This wheel drives a small toy of 270 g, one in each foot, 120,000 a year. Take the gear case's flat outer face as zero, outward positive.

A 2 mm steel axle, knurled at its end, stands out to 4.0 mm. The wheel goes on it last, by hand press, and must stop at the right depth without a gauge. It may not rub hard on the case if the toy is pushed sideways.

A soft tyre belongs between 0.6 and 4.0 mm. Unstretched it is 22 mm across with a 16.5 mm bore. Inside it has a groove, 0.7 mm deep, from 1.05 to 2.35 mm of its width.

At stall the axle gives 0.078 N m, and the whole 2.6 N of weight may land on one wheel. Dust and hair from indoor floors will get in.

Depth without a gauge means a blind bore: the wheel is pressed on until its floor meets the axle's end at 4.0 mm. The bore is 1.94 mm, so it grips the 2 mm axle with 0.06 mm of squeeze over about 3.3 mm, and the knurl bites against the 0.078 N m.

Acetal suits this. It takes the press fit without cracking easily and slides if it touches the case. Only the small hub can touch: its face stands 0.2 mm off the case, while rim and tyre stay 0.6 mm away.

The rim is 17 mm across, which stretches the tyre's bore by 3%. A ridge 0.6 mm high and 1.2 mm wide sits in the tyre's groove and keeps it from rolling off sideways. Stall would take 0.078/0.011 = 7 N of grip at the tread, so with 2.6 N of weight the tyre slips first.

Between hub and rim there is a web of 1.4 mm, about as thick as the rim, so the moulding cools evenly and stays round.

The part in CadQuery (millimetres):

```python
"""Wheel. From the tyre's inner side at z = 0; its bore is blind."""

import cadquery as cq

HUB_D = 17
TYRE_W = 3.4
AXLE_D = 2
CASE_OUT = 5.7
WEB_SUNK = 0.6
AXLE_END = 9.7
KNURL_GRIP = 0.06
WHEEL_Y = CASE_OUT + 0.2
TYRE_Y = CASE_OUT + 0.6

r, bore, boss, floor = HUB_D / 2, (AXLE_D - KNURL_GRIP) / 2, WHEEL_Y - TYRE_Y, AXLE_END - TYRE_Y
wheel = (
    cq.Workplane("XZ")
    .polyline([
        (bore + 0.25, boss), (2.4, boss), (2.5, WEB_SUNK), (r - 1.4, WEB_SUNK), (r - 1.3, 0), (r, 0),
        (r, 1), (r + 0.6, 1.1), (r + 0.6, TYRE_W - 1.1), (r, TYRE_W - 1), (r, TYRE_W),
        (r - 1.3, TYRE_W), (r - 1.4, WEB_SUNK + 1.4), (2.5, WEB_SUNK + 1.4), (2.4, floor + 1),
        (0, floor + 1), (0, floor), (bore, floor), (bore, boss + 0.3),
    ])
    .close()
    .revolve(360, (0, 0, 0), (0, 1, 0))
)

result = wheel
```
